We need the lid of a rack battery case that holds mains and 48 V parts; it keeps fingers out, must be earthed through its fixings, and carries no equipment. Taking x from the case's middle and depth from its front plane, the case is 432 wide and 468 deep, and its top flanges lie level. They have M3 threads at x = ±208.5, at depths 8.5, 234 and 459.5, and along x = 1 at depths 8.5, 68, 198, 328 and 459.5. The thread at x = 1, depth 8.5 is in the case's partition, under a 3.6 mm hole in the flange; the screw there also hangs the partition, with a pull of 54 N on its head. Nothing may rise more than 1.9 mm above the flanges, as the case slides into a rack. Indoors, 4,000 a year.

With level flanges on all sides and a row of threads down the middle, the lid can be a plain flat sheet: no bends, and nothing hanging into the wiring. It is 432 x 468 in 0.91 mm steel DC01, turret punched and powder coated. It weighs 1.4 kg; 1.2 mm sheet would add about 0.5 kg to a part that carries almost nothing.

The height limit rules out raised screw heads on the sheet, so all eleven holes are countersunk for small 4.6 mm heads. From a 3.4 mm hole at 90 degrees the cone is 0.6 deep, so it stays inside the sheet and leaves a 0.3 mm land under it. The cones are masked from the powder, which makes every screw an earth contact. The 54 N at the front presses the sheet flat on the flange below, so it does not bend it.

The part in build123d (millimetres):

```python
"""Top cover, in its place on the case: the case's front plane is y = 32, and the underside of its floor z = 0."""

from build123d import *

WIDTH, HEIGHT, DEPTH = 432, 85.5, 500
T, THIN = 1.21, 0.91  # 18 gauge, here only the depth of the hole cuts, and 20 gauge, the lid
FRONT = 32  # where the steel begins
WALL_H = HEIGHT - THIN
TOP_X, TOP_Y = 208.5, (FRONT + 8.5, (FRONT + DEPTH) / 2, DEPTH - 8.5)  # top screws
MIDDLE_X, DIVIDER_SCREWS = 1, (100, 230, 360)
HEAD = 4.6  # small countersunk heads


def block(x, y, z, mode=Mode.ADD):
    """A box between the given faces."""
    with Locations((min(x), min(y), min(z))):
        Box(*(abs(b - a) for a, b in (x, y, z)), align=Align.MIN, mode=mode)


def countersinks(places, d=3.4):
    with Locations(*places):
        CounterSinkHole(d / 2, HEAD / 2, T, counter_sink_angle=90)


TOP_SCREWS = ([Pos(s * TOP_X, y, HEIGHT) for s in (-1, 1) for y in TOP_Y]
              + [Pos(MIDDLE_X, y, HEIGHT) for y in (TOP_Y[0], *DIVIDER_SCREWS, TOP_Y[2])])

with BuildPart() as p:
    block((-WIDTH / 2, WIDTH / 2), (FRONT, DEPTH), (WALL_H, HEIGHT))
    countersinks(TOP_SCREWS)

result = p.part
```
